Design the pin on which one top corner of a folding clothes rack turns. There are two per rack, so 300,000 a year.

From the outside inward it passes through:

- two polyamide discs, 10.5 mm thick each, with holes that taper between 6.5 and 6.3 mm;
- a polyamide bush, 21.5 mm long, with a bore of at least 6.3 mm;
- a plain M4 washer, 9 mm across, 0.8 mm thick, with a 4.3 mm bore, which closes the stack.

Two wire eyes ride on the bush, centred 10 and 16 mm from the inner disc, and each pushes across the pin with up to 36 N. The legs must still swing freely after assembly and when the plastic has swollen in a damp room. The joint is never taken apart, and a user must not be able to loosen it.

A joint that is closed once and must stay free suits a shoulder rivet. It is cold headed from C10C steel, which spreads without cracking, and zinc plated for the damp.

The shoulder is 6 mm thick and 43.1 mm long, against a stack of 42.5 mm. The washer is set hard against its end, so the force of setting goes into steel, and the plastic keeps 0.6 mm of end play to swell into.

The eyes bend the pin by 36 x (10 + 16) = 940 N·mm at the disc. On 21.2 mm³ that is 44 MPa, which is low for steel.

Beyond the shoulder a 4 mm tail passes the washer and is spun into a dome 6.5 mm wide. The outer end has a low domed head, 9 mm across and 2.2 mm high, wide enough to cover the disc's hole.

The part in OpenSCAD (millimetres):

```openscad
// Axle. A shoulder rivet: the washer is set against the shoulder, so the hinge stays free.

$fn = 96;

DISC_H = 10.5;
AXLE_HEAD = 9;
AXLE_HEAD_H = 2.2;
AXLE = 6;
TAIL = 4;
TAIL_HEAD = 6.5;
TAIL_HEAD_H = 1.6;
WASHER_H = 0.8;
BUSH_H = 21.5;
SHOULDER = 2 * DISC_H + BUSH_H + 0.6;  // end play for three mouldings that swell when damp

DOME_STEPS = 24;

// The outline of a dome above its rim, from the axis out to the rim.
function dome(r, height) =
    let (ball = (r^2 + height^2) / (2 * height), sweep = asin(r / ball))
    [for (i = [0:DOME_STEPS])
        let (a = sweep * i / DOME_STEPS)
        [ball * sin(a), height - ball + ball * cos(a)]];

end = -SHOULDER - WASHER_H;
corners = [[AXLE / 2, 0], [AXLE / 2, -SHOULDER], [TAIL / 2, -SHOULDER], [TAIL / 2, end]];
head = dome(AXLE_HEAD / 2, AXLE_HEAD_H);
tail_head = dome(TAIL_HEAD / 2, TAIL_HEAD_H);

rotate_extrude()
    polygon(concat(
        head,
        corners,
        [for (i = [DOME_STEPS:-1:0]) [tail_head[i][0], end - tail_head[i][1]]]
    ));
```
